- Connects a thruster's cradle to the flat flange by which the thruster is bolted to its vehicle.
- Datum: the thruster's axis, and the cradle's nose end.
- Cradle: outside radius 28.4 mm, 118 mm long, 3 mm aluminium.
- Flange: aluminium, its near face 78 mm from the axis, starting at 66 mm.
- A 16 mm hose leaves the cradle toward the flange, centred at 22 mm. Keep clear of it.
- A duct starts at 126 mm.
- M3 cap screws, with 5.5 mm heads, sit on the cradle at 5 and 113 mm, 30 degrees to each side of the strut's middle plane. A key must reach them.
- Thrust: 38 N along the axis. Thruster: 2.4 kg (an estimate), whose weight acts square to the middle plane in air.
- Seawater. Number a year: six.

Thrust acts in the strut's own plane and weight across it, so a flat plate serves if it is thick enough for the weight. I laser-cut it from 8 mm 6061, which welds to both aluminium neighbours, and anodise the welded mount.

- At the flange it is 46 mm wide, its narrowest. Weight gives 23.5 N × 78 mm = 1.8 N m on 491 mm³, or 3.7 MPa. Thrust adds about 1 MPa.
- Toward the cradle it widens to 82 mm, from 33 to 115 mm, to spread the load along the thin 3 mm shell.
- Its front edge starts 3 mm behind the hose and then slopes back, which gives the hose room to bend.
- It ends 11 mm short of the duct.
- The screw heads begin about 8 mm from its faces, so a key gets in.
- The edge at the cradle is straight. Over 8 mm the gap to the curve is 0.3 mm, which the weld fills.

The model, in CadQuery:

```python
"""Strut. x = 0 is the thruster's axis, and the flange lies toward -x; y runs toward the duct, and y = 0 is 91 mm from the cradle's nose end."""

import cadquery as cq

POD_D = 50.8
DUCT_D = 148
STRUT_T = 8
SADDLE_T = 3
PAD_T = 4
PAD_X = DUCT_D / 2 + PAD_T

POD_R = POD_D / 2
SADDLE_R = POD_R + SADDLE_T
STRUT = [(-PAD_X, -22), (-SADDLE_R - 5, -44), (-SADDLE_R - 3, -58), (-SADDLE_R, -58), (-SADDLE_R, 24), (-PAD_X, 24)]  # x from the thruster's axis, y along it

strut = (
    cq.Workplane("XY")
    .polyline(STRUT)
    .close()
    .extrude(STRUT_T)
    .edges("|Z")
    .edges(cq.selectors.NearestToPointSelector((-SADDLE_R - 5, -44, STRUT_T / 2)))
    .fillet(12)
)

result = strut
```
